A driverless tool carrier has a padded hand support for people who step up to refill it. This part joins the pad to its bracket.

- Datum: x = 0 is the middle of the bracket's plate, y = 0 lies midway between the pad's inserts, z = 0 is the plate's level top edge.
- The bracket is a steel plate 8 mm thick, standing upright, with its top edge from y = -170 to 100.
- The pad is 76 wide and 320 long, centred on x = 25. Its flat underside has two M8 inserts, 16 deep, at y = ±70.
- The pad is changed from below with a hex key.
- A fuse box sits on the bracket's inner face, from x = 4 to 74 and y = -120 to 40. Its top is at z = -44.
- A person leans on it with 600 N, at worst on the pad's inner edge, x = 63.
- Outdoors, in rain. 25 a year.

The pad needs a flat seat and the bracket offers only an 8 mm edge, so a plain plate welded on top of that edge does the job. I cut it by laser from 6 mm S235, 75 × 250 mm, and powder-coat it after welding.

With 600 N on the pad's inner edge, the lever to the bracket's face is 59 mm. The bracket's edge carries the plate from y = -130 to 100. That gives 35 N m on a section 230 × 6 mm, or 26 MPa.

The two 9 mm holes lie at x = 25, under the inserts. A 13 mm screw head there clears the bracket's face by 14.5 mm, enough for the key. The head is 8 mm high, so at y = -70 the fuse box leaves 36 mm below it: the key's short arm must be shorter than that, and the loosened screw is turned out by hand. An M8 × 16 screw reaches 10 mm into the insert.

The plate ends at x = 45, so the pad overhangs its inner edge by 18 mm and a hand on that side meets the pad first. The corners have a 10 mm radius, and the tumbler breaks the edges.

The model, in FreeCAD:

```python
"""Armrest shelf. Here z = 0 is its top face, 6 mm above the bracket's top edge; x and y are the brief's."""

import FreeCAD as App
import Part
from FreeCAD import Vector

CLEAR = {3: 3.4, 4: 4.5, 5: 5.5, 6: 6.6, 8: 9, 10: 11, 12: 13.5, 16: 17.5}
PAD_HOLES = (-70, 70)


def block(x0, x1, y0, y1, z0, z1, r=0):
    box = Part.makeBox(x1 - x0, y1 - y0, z1 - z0, Vector(x0, y0, z0))
    if r:
        upright = [e for e in box.Edges if e.BoundBox.ZLength > (z1 - z0) / 2]
        box = box.makeFillet(r, upright)
    return box


def holes(start, end, d, centres):
    return [Part.makeCylinder(d / 2, end - start, Vector(x, y, start)) for x, y in centres]


part = block(-30, 45, -130, 120, -6, 0, 10)
part = part.cut(holes(-6, 0, CLEAR[8], [(25, y) for y in PAD_HOLES]))

result = part
Part.show(result)
```
